In a hand-wound load switch, this part keeps a torsion coil centred round the drive shaft while the handle winds it by up to 95°. It stands on a steel disc, 120 in diameter, that turns with the shaft; measured from the disc's face and the shaft's axis, the coil fills heights 2 to 42, the tank wall is at 46, the shaft is 30 in diameter, and the coil's bore is 89.5 at rest and closes to about 84.7 when wound. It bears only the coil's sideways lean, works in mineral oil at up to about 100 °C, and 200 are needed a year.

The room is a ring between a 30 shaft and a coil that closes to 84.7. An outside diameter of 82 leaves (84.7 − 82)/2 = 1.35 all round the wound coil, so it never closes on the drum and grips it. Only the coil's sideways lean rubs there, and takes some of the torque. At rest the gap is 3.75, which still keeps the coil centred.

A plain tube does this. With a bore of 76 the wall is 3 thick, enough to weld to the disc, and the shaft is 23 away. The length of 42 backs practically the whole coil and stops 4 short of the tank wall.

Tube of 82 × 3 is not a stock size, so the drum is turned and bored from S355 tube of 85 × 5, and parted off at 42. It is welded to the disc and zinc plated with it.

CAD program (CadQuery, mm):

```python
"""Spring drum."""

import cadquery as cq

DRUM = (82, 76, 42)


def ring(outside, bore, length):
    """A disc, ring or tube standing on z = 0."""
    tube = cq.Workplane("XY").circle(outside / 2)
    if bore:
        tube = tube.circle(bore / 2)
    return tube.extrude(length)


result = ring(*DRUM)
```
